The track sprocket of a model tank overhangs its gearbox, and the bearing in the outer plate takes most of the load. Design that bearing.

- Plate: steel, 1.5 mm thick, reamed hole 11 mm.
- Shaft: steel, 8 mm across, plain through the plate and beyond it.
- A retaining clip, 12 mm across, turns with the shaft on the gear side. Its face is 1.3 mm from the plate and must run against the bearing, not the plate.
- Radial load about 65 N working, 110 N peak; up to 333 rpm, in both directions.
- Outside the plate, 4 mm are free before the hull's wall.
- No upkeep in the product's life; some dust.
- Yearly need: 40,000.

Without upkeep the bearing must bring its own oil. I press it from bronze powder, sinter and size it, and fill its pores with oil.

The shank is 11.04 mm across, a 0.04 mm press in the plate. It is 3.5 mm long, so 2 mm stand out beyond the plate and lengthen the bearing. With a flange of 1.2 mm the whole is 4.7 mm long. The flange is 14 mm across, wider than the clip, and leaves it 0.1 mm of play.

The bore is 8.06 mm. Over its 4.5 mm of full diameter the working load gives 65 / (8 × 4.5) = 1.8 MPa. At 0.14 m/s that is 0.25 MPa m/s, light duty for oiled bronze.

All steps lie along one axis, so the piece leaves the die straight. Its chamfers end in flat lands 0.2 mm wide, because punches with knife edges would chip.

The model, in CadQuery:

```python
"""Shaft bush. Its chamfers end in narrow lands, which keep the punches' edges strong."""

import cadquery as cq

PRESS = 0.04  # interference of a press fit
BUSH_SEAT = 11
SHAFT_D = 8
SHAFT_BUSH, SHAFT_BUSH_BORE = (BUSH_SEAT + PRESS, 3.5, 14, 1.2), SHAFT_D + 0.06


def ring(profile):
    """A profile of (radius, z) turned about z."""
    return cq.Workplane("XZ").polyline(profile).close().revolve(360, (0, 0), (0, 1))


(d, length, flange, thick), bore, lead, land = SHAFT_BUSH, SHAFT_BUSH_BORE / 2, 0.2, 0.2
bush = ring([
    (bore, -length),
    (d / 2 - land - lead, -length),
    (d / 2 - land, lead - length),
    (d / 2, lead - length),
    (d / 2, 0),
    (flange / 2, 0),
    (flange / 2, thick),
    (bore + land + lead, thick),
    (bore + land, thick - lead),
    (bore, thick - lead),
])

result = bush
```
